- Inner shell of a toy robot's right thigh. It closes over the leg's drive. x runs outward from the robot's mid-plane, y backward, z up from the floor.
- Outer half: meets it at x = 21.8 − 0.041 (z − 15) and carries the lever; crank and link sit on the torso's shafts. Its screw boss, 4.2 mm wide at (y 4.5, z 65), enters this half by 0.6 mm.
- Lever, from x 12 to 14: 9 mm eyes at (y 3.5, z 90.5) and 11 mm lower; it leaves through the top. A screw head 3.8 mm wide at z 73.5 stands in to x 10.3.
- Crank: 6.2 mm wide at (3.5, 79.5), moving 1.2 mm each way against the thigh.
- Link boss: 4.8 mm wide at (−3.3, 84.2), moving 0.7 mm each way along y and as much along z. The link, 3.2 mm wide, hangs from it inside the shell, from x 14.6 to 16.6.
- Pelvis: stands beside the shell, out to x 9.6 at z 73, and ends below at z 70. The thigh swings 6.3° each way past it.
- Shin: a ledge at z 51 and a 2.6 mm peg at (9.5, 54.3).
- Load: a 10 N push at the ankle, 39 mm below that peg.
- Yearly need: 100,000.

The outer half carries the lever, and the torso carries crank and link, so this one is a cover that must stay clear of them and stiffen the knee. It is ABS with a 1.1 mm wall, parted on the leaning seam. At z 73 its side lies at x 10.1, 0.5 mm off the pelvis.

One window clears everything that moves. It is 9.8 mm wide round the lever's eyes, so the crank passes with 0.6 mm left at the end of its travel. Ahead of the link's boss it leaves 0.9 mm for a movement of 0.7. It runs down to z 71.2, because the lower screw head stands level with the wall there. The top is open for the lever.

At the knee the shell stands on the shin's ledge, and a 2.7 mm hole takes the peg. It is cemented, since the push at the ankle bends this joint by 10 x 39 = 390 N mm.

One 2 x 8 screw at z 65 closes the thigh, its head sunk in a round knee boss. Solid round the screw's well, this boss would be about 3 mm thick on a 1.1 mm wall, and would sink. So it is cored from inside by a groove round the screw tube, 6.5 to 8.4 mm across and about 2.6 mm deep at the tube. The groove's floor slopes with the boss's face and leaves 1.1 mm under it.

The part in CadQuery (millimetres):

```python
"""Right thigh inner. It is built as the left one, with x outward, and mirrored at the end: in the result outward is -x."""

import math
import cadquery as cq

THIN_WALL = 1.1
DRAFT = 1
SHELL_DRAFT = 2
GAP = 0.1  # between pieces that lie on each other
CLEAR_D, WELL_D, BOSS_D, TUBE_D = 2.3, 4.3, 4.2, 6.3
SEAT, SPIGOT = 1.2, 0.6  # plastic under the head; how far the boss enters the tube
HIP_Y, HIP_Z = 3.5, 90.5
ANKLE_Z = 15
FOOT_X = 21.8
SPLAY = 0.041  # toward the floor the legs' seams lean outward by this much a millimetre
MODULE = 0.5
THIRD_MESH = (13, 24, 0.45, 1, 1.1)
OUTPUT_MESH = (8, 25, 0.5, 0.85, 1.2)
THIRD_CENTRES, OUTPUT_CENTRES = (MODULE * (mesh[0] + mesh[1]) / 2 for mesh in (THIRD_MESH, OUTPUT_MESH))
CRANK_DROP = 11
LINK_DROP = (THIRD_CENTRES ** 2 - OUTPUT_CENTRES ** 2 + CRANK_DROP ** 2) / (2 * CRANK_DROP)
LINK_Y = HIP_Y - math.sqrt(THIRD_CENTRES ** 2 - LINK_DROP ** 2)
LEVER_EYE_D = 9
LINK_BOSS_D = 4.8
LEG = ((9.5, -9.5, 19, 13.8, 14.4, 5.5, 2.5), (20, -11, 19, 13.8, 14.4, 5.5, 2.4), (27, -11, 18, 13, 13.4, 4.5, 2.4),
       (33, -10.6, 16.6, 10.9, 11.3, 3.5, 2.5), (39, -10.2, 15.6, 9.6, 10, 3, 2.6),
       (45, -9.3, 15.8, 9.6, 10, 3, 2.8), (52, -9.3, 15.8, 9.5, 9.8, 3, 3), (59, -9.3, 14.2, 8.3, 8.7, 2.5, 3),
       (66, -9.2, 14, 8.1, 9.1, 2.5, 3), (73, -9.6, 14.6, 8.7, 9.3, 2.5, 2.9),
       (80, -10.4, 15.2, 8.9, 8.9, 2.5, 3.2), (85, -10.2, 15.2, 8.8, 8.3, 2.5, 3.4), (89.5, -8.6, 14.2, 8.2, 5.6, 3, 3.3),
       (92.2, -5.7, 12.4, 7.3, 2.4, 3.2, 3.1), (93.8, -0.6, 7.6, 5.7, 0.6, 3.5, 2.9))
THIGH_PANEL = ((1.6, 91.6), (4.2, 89, 4), (5.6, 85.5, 8), (6.8, 78, 4), (3.9, 72.3, 4), (3.5, 68.6))  # across from the seam, z
THIGH_END_Z, THIGH_PEG, THIGH_PEG_D = 51, (9.5, 54.3), 2.6  # the thigh is pegged and cemented in the top of the shin
THIGH_SHIELD = ((0.7, 91.1), (2.9, 88.8, 6), (4, 86.4))
THIGH_LINE_Z = 85.8
KNEE_BOSS = ((0, 5), (5.6, 5), (5.2, 10.2, 2), (3, 12.4, 1), (0, 12.4))
KNEE_ROOM = ((0, 5), (4.4, 5), (4.1, 9.7, 0.9), (3, 10.8), (0, 10.8))  # cores the knee boss from inside, round the screw's tube
KNEE_SCREW = (4.5, 65)


def seam(z):
    return FOOT_X - SPLAY * (z - ANKLE_Z)


def outline(workplane, points):
    """A closed outline through the points (x, y, corner radius), of which the first is a sharp corner."""
    points = list(points)
    drawing = workplane.moveTo(*points[0])
    for before, here, after in zip(points, points[1:], points[2:] + points[:1]):
        if len(here) == 2:
            drawing = drawing.lineTo(*here)
            continue
        corner, r = cq.Vector(*here[:2]), here[2]
        u = (cq.Vector(*before[:2]) - corner).normalized()
        v = (cq.Vector(*after[:2]) - corner).normalized()
        half = u.getAngle(v) / 2
        start, end = corner + u * (r / math.tan(half)), corner + v * (r / math.tan(half))
        middle = corner + (u + v).normalized() * (r / math.sin(half) - r)
        drawing = drawing.lineTo(start.x, start.y).threePointArc((middle.x, middle.y), (end.x, end.y))
    return drawing.close()


def step(a, b):
    """The distance between two rows."""
    return math.hypot(b[0] - a[0], max(abs(v - u) for u, v in zip(a[1:4], b[1:4])))


def spaced(points, steps, count):
    """Points that divide a chain, whose links have the lengths in steps, into count equal parts."""
    total, passed, i, out = sum(steps), 0, 0, []
    for k in range(count + 1):
        s = total * k / count
        while i < len(steps) - 1 and passed + steps[i] <= s:
            passed += steps[i]
            i += 1
        share = (s - passed) / steps[i]
        out.append([u + (v - u) * share for u, v in zip(points[i], points[i + 1])])
    return out


def faired(rows, grow):
    """Close-set rows on smooth curves through the given ones, with their outlines offset by grow."""
    steps = [step(a, b) for a, b in zip(rows, rows[1:])]
    rates = [[(v - u) / h for u, v in zip(a, b)] for a, b, h in zip(rows, rows[1:], steps)]
    slopes = [rates[0], *([2 * p * q / (p + q) if p * q > 0 else 0 for p, q in zip(a, b)] for a, b in zip(rates, rates[1:])), rates[-1]]
    fine = [rows[0]]
    for a, b, m, n, h in zip(rows, rows[1:], slopes, slopes[1:], steps):
        for t in (k / math.ceil(8 * h) for k in range(1, math.ceil(8 * h) + 1)):
            fine.append([(1 + 2 * t) * (1 - t) ** 2 * u + t * (1 - t) ** 2 * h * p + t * t * (3 - 2 * t) * v + t * t * (t - 1) * h * q
                         for u, v, p, q in zip(a, b, m, n)])
    if not grow:
        return fine
    reach, pick, out = grow if grow < 0 else 0.8 * grow, max if grow > 0 else min, []
    first, last = rows[0][0] - reach, rows[-1][0] + reach
    for t in [first, *(r[0] for r in fine if first + 0.02 < r[0] < last - 0.02), last]:
        near = [(r, math.copysign(math.sqrt(max(grow ** 2 - (r[0] - t) ** 2, 0)), grow))
                for r in fine if t - abs(grow) - 1e-6 < r[0] <= t + abs(grow)]
        here = next((r for r in fine if r[0] > t), fine[-1])
        out.append([t, -pick(d - r[1] for r, d in near), pick(r[2] + d for r, d in near), max(pick(r[3] + d for r, d in near), 0.3), *here[4:]])
    return out


def leg_form(grow=0, past=0):
    """The inner half of the sculpted leg, lofted through rows (place, from, to, height, crest, fullness) and standing on its parting plane.
    Fullness 2 is an ellipse and 5 nearly square. grow offsets the surface; past carries it so far beyond the parting."""
    rows = [(z, front, back, inner, crest, n) for z, front, back, outer, inner, crest, n in LEG]
    fine = faired(rows, grow)
    steps = [step(a, b) for a, b in zip(fine, fine[1:])]
    count, middle, lean = max(round(sum(steps) / 1.7), 16), (rows[0][0] + rows[-1][0]) / 2, math.tan(math.radians(SHELL_DRAFT))
    sections = []
    for t, a0, a1, h, crest, n in spaced(fine, steps, count):
        curve = [(a1 + lean * past, -past)] if past else []
        for turn in (j * math.pi / 160 for j in range(161)):
            half, w = (a1 if turn < math.pi / 2 else a0) - crest, h * round(math.sin(turn), 9) ** (2 / n)
            curve.append((crest + (half - math.copysign(lean * w, half)) * abs(math.cos(turn)) ** (2 / n), w))
        curve += [(a0 - lean * past, -past)] if past else []
        arc = [math.dist(a, b) for a, b in zip(curve, curve[1:])]
        tilt = lean * (t - middle) / (rows[-1][0] - middle)  # the ends have draft too
        points = [cq.Vector(seam(t - tilt * w) - w, a, t - tilt * w) for a, w in spaced(curve, arc, 16)]
        up = cq.Vector(SPLAY * tilt - 1, 0, -tilt)
        ways = [(up * way - cq.Vector(0, lean, 0)) * (sum(arc) / 16) for way in (1, -1)]
        sections.append(cq.Wire.assembleEdges([
            cq.Edge.makeSpline(points, tangents=ways, parameters=list(range(17)), scale=False),
            cq.Edge.makeLine(points[-1], points[0]),
        ]))
    faces = cq.Solid.makeLoft(sections).Faces()
    base, *others = sorted(faces, key=lambda f: -f.Center().x - SPLAY * f.Center().z)
    shell = cq.Shell.makeShell([cq.Face.makeFromWires(base.outerWire()), *others])
    return cq.Workplane(obj=cq.Solid.makeSolid(shell))


def beyond(point, normal):
    """All that lies on the normal's side of the plane through the point."""
    return cq.Workplane(cq.Plane(point, (0, 1, 0), normal)).rect(500, 500).extrude(250)


def panel(edge, grow):
    """A panel on the leg's front that follows the grown form from the seam to the edge."""
    points = [(seam(p[1]) - p[0], *p[1:]) for p in (*edge, (-2, edge[-1][1]), (-2, edge[0][1]))]
    return leg_form(grow).intersect(outline(cq.Workplane("XZ"), points).extrude(14))


def knee(profile):
    """A body of revolution round the knee screw, from its profile (radius, height above the seam, corner radius)."""
    y, z = KNEE_SCREW
    return outline(cq.Workplane(cq.Plane((seam(z), y, z), (0, 1, 0), (0, 0, 1))), profile).revolve()


def screw_tube():
    """The tube that takes a screw's head; it ends in a recess that locates the other half's boss."""
    y, z = KNEE_SCREW
    outside = FOOT_X - 20
    length = seam(z) - outside
    root = TUBE_D / 2 + length * math.tan(math.radians(DRAFT / 2 + 0.1))
    return cq.Workplane(obj=cq.Solid.makeCone(root, TUBE_D / 2, length, cq.Vector(outside, y, z), cq.Vector(1, 0, 0)))


def screw_well():
    y, z = KNEE_SCREW
    outside, meet = 4, seam(z) - SPIGOT
    seat, mouth = meet - SEAT, WELL_D / 2 + (meet - outside) * 0.012
    return (
        cq.Workplane("YX", origin=(0, y, z))
        .polyline([(0, outside), (mouth, outside), (WELL_D / 2, seat), (CLEAR_D / 2, seat), (CLEAR_D / 2, meet),
                   (BOSS_D / 2 + 0.05, meet), (BOSS_D / 2 + 0.15, meet + SPIGOT + 0.05), (0, meet + SPIGOT + 0.05)])
        .close()
        .revolve()
    )


def leg_window():
    """In the inner half of the thigh, where crank, lever and link pass."""
    eye, link = LEVER_EYE_D / 2 + 0.4, LINK_Y - LINK_BOSS_D / 2 - 0.9
    points = ((HIP_Y + eye, 97), (HIP_Y - eye, 97), (HIP_Y - eye, 89.2), (link, 87.6, 2), (link, 81, 2), (HIP_Y - eye, 76.5, 2),
              (HIP_Y - 2.4, 71.2, 1.5), (HIP_Y + 2.4, 71.2, 1.5), (HIP_Y + eye, 76.5, 2))
    return outline(cq.Workplane("YZ", origin=(9, 0, 0)), points).extrude(12, taper=DRAFT * 0.6)


def thigh_end():
    """All that lies above the ledge in the shin on which the thigh stands."""
    return beyond((seam(THIGH_END_Z), 0, THIGH_END_Z), (math.tan(math.radians(DRAFT)), 0, 1))


def thigh_peg(more=0):
    y, z = THIGH_PEG
    return cq.Workplane("YZ", origin=(seam(z) - 9.6, y, z)).circle((THIGH_PEG_D + more) / 2).extrude(3)


def make_left_thigh_inner():
    front = (
        panel(THIGH_PANEL, 0.55)
        .faces("%BSPLINE")
        .edges()
        .filter(lambda e: seam(e.Center().z) - e.Center().x > 0.01)  # all but the edge at the parting
        .fillet(0.4)
    )
    thigh = leg_form().union(front).union(panel(THIGH_SHIELD, 0.85))
    thigh = thigh.union(knee(KNEE_BOSS))  # round the knee screw

    line = (
        cq.Workplane("YZ", origin=(seam(THIGH_LINE_Z) - 11, 2, THIGH_LINE_Z))
        .rect(32, 1)
        .extrude(12, taper=DRAFT * 0.7)
    )
    thigh = thigh.cut(line.cut(leg_form(-0.2, 1)))

    room = leg_form(-THIN_WALL, 1).union(knee(KNEE_ROOM))
    thigh = thigh.cut(room.cut(screw_tube()))

    thigh = thigh.cut(beyond((seam(0), 0, 0), (1, 0, SPLAY))).cut(thigh_peg(GAP))
    thigh = thigh.intersect(thigh_end())
    return thigh.cut(leg_window()).cut(screw_well())


result = make_left_thigh_inner().mirror("YZ")
```
